The moving table of a miniature slide needs a hard race along each wall of its channel. One design must serve both sides, turned end for end; that makes 3,000 a year.

Zero is at mid-length on the row of rollers, with y outward to the wall. The channel's wall is at y 6.5, or 6.8 on the side with the set screws, and its floor at z −3; the fixed body passes at z 4.0, with a 1 mm wide ridge down to z 3.5 above the rollers. The inner race's face is at y −0.5, and a cage 0.8 mm thick runs between. M2.5 screws come up through the floor at y 4, x −20, 0 and 20. On one side, three set screws push on the back with 100 N in all.

Rollers are 2 x 1.8 mm, alternately crossed, at 14 N each and about 50 N at worst. The 32.4 mm cage's centre travels from x −3.5 to 11.5, or the reverse on the other side. A stopper with one M2 screw closes each end. The channel ends at x 31; stopper and head take 2.4 mm.

The cage's end reaches 11.5 + 16.2 = 27.7 mm from the middle. I make the guide 57 mm long, or 28.5 mm each way, which leaves 0.8 mm before the stopper and keeps the screw head inside the channel. Because it is symmetrical end to end, the same piece fits both walls.

It is O1 tool steel, milled soft with all its threads, then hardened to 60 HRC and ground. The section is 6 x 6 mm: its face stands at y 0.5, which leaves 1 mm for the cage, and its top clears the body by 1 mm.

The 90° V takes rollers of both tilts, and a slot at its root frees the grinding wheel. The M2.5 threads at y 4 keep about 1.2 mm of steel both to that slot and to the back. Each groove end has a conical lead-in, so a loaded cage slides in without catching its first roller.

The part in build123d (millimetres):

```python
"""Outer guide."""

import math
from build123d import *

PITCH = {2: 0.4, 2.5: 0.45, 3: 0.5, 4: 0.7, 5: 0.8}
MOUTH = 0.2                                 # chamfer at the mouth of a hole
LEAD_IN = 0.3                               # chamfer where pieces go into one another
DRILL_POINT = 140
CHANNEL_Y = 12.5
ROLLER_D = 2
ROLL_Y = 6
ROLL_GAP = 1
RACE_GAP = ROLLER_D - 0.001                             # between opposite flanks, with the set screws at 0.02 N m: 14 N a roller
RACE_MOUTH, RACE_RAMP = 3, 30                           # a cone at each end of a groove leads the rollers in
ROOT_W, ROOT_DEPTH = 0.5, 1.6                           # grinding relief; depth from the rollers' centres
GUIDE_L = 57
GUIDE_H = 6
GUIDE_SCREW_Y, GUIDE_SCREW_XS = 10, (-20, 0, 20)
END_THREAD, END_DRILLED = 4.2, 5


def half_section(outline):
    """Half the section of a round piece from (diameter, z) corners, to revolve about Z."""
    with BuildSketch(Plane.XZ) as section:
        with BuildLine():
            Polyline(*[(d / 2, z) for d, z in outline], close=True)
        make_face()
    return section.sketch


def drilled(steps):
    """A hole from z = 0 downward, from (diameter, depth) corners."""
    with BuildPart() as hole:
        revolve(half_section([(0, 0), *[(d, -depth) for d, depth in steps]]), Axis.Z)
    return hole.part


def point(d):
    return d / 2 / math.tan(math.radians(DRILL_POINT / 2))


def core(size):
    return round(size - PITCH[size], 2)


def blind_hole(d, depth, pilot, pilot_depth, mouth=MOUTH):
    return drilled([(d + 2 * mouth, 0), (d, mouth), (d, depth), (pilot, depth), (pilot, pilot_depth), (0, pilot_depth + point(pilot))])


def tapped(size, depth, pilot_depth):
    return blind_hole(size, depth, core(size), pilot_depth)


def through(d, length, mouth=MOUTH):
    return drilled([(d + 2 * mouth, 0), (d, mouth), (d, length), (0, length)])


def facing(normal, *spots):
    """Places on a face that looks along normal."""
    return Locations(*[Plane(origin=spot, z_dir=normal) for spot in spots])


def ramp(wide, narrow, angle):
    """Length of a cone between two diameters."""
    return (wide - narrow) / 2 / math.tan(math.radians(angle))


def race(centre_y, way):
    """Section of a V-groove with its root relief; way points from the rollers into the steel."""
    with BuildSketch(Plane.YZ) as vee:
        with Locations((centre_y, 0)):
            Rectangle(RACE_GAP, RACE_GAP, rotation=45)
        with Locations((centre_y + way * ROOT_DEPTH / 2, 0)):
            Rectangle(ROOT_DEPTH, ROOT_W)
    return vee.sketch


def race_mouth():
    return drilled([(RACE_MOUTH, 0), (0, ramp(RACE_MOUTH, 0, RACE_RAMP))])


with BuildPart() as guide:
    with Locations((0, ROLL_GAP / 2, 0)):
        Box(GUIDE_L, CHANNEL_Y - ROLL_Y - ROLL_GAP / 2, GUIDE_H, align=(Align.CENTER, Align.MIN, Align.CENTER))
    chamfer(guide.edges().filter_by(Axis.Z, reverse=True), LEAD_IN)
    extrude(race(0, 1), amount=GUIDE_L / 2, both=True, mode=Mode.SUBTRACT)
    with facing((0, 0, -1), *[(x, GUIDE_SCREW_Y - ROLL_Y, -GUIDE_H / 2) for x in GUIDE_SCREW_XS]):
        add(through(2.5, GUIDE_H), mode=Mode.SUBTRACT)
    for s in (-1, 1):
        with facing((s, 0, 0), (s * GUIDE_L / 2, GUIDE_SCREW_Y - ROLL_Y, 0)):
            add(tapped(2, END_THREAD, END_DRILLED), mode=Mode.SUBTRACT)
        with facing((s, 0, 0), (s * GUIDE_L / 2, 0, 0)):
            add(race_mouth(), mode=Mode.SUBTRACT)

result = guide.part
```
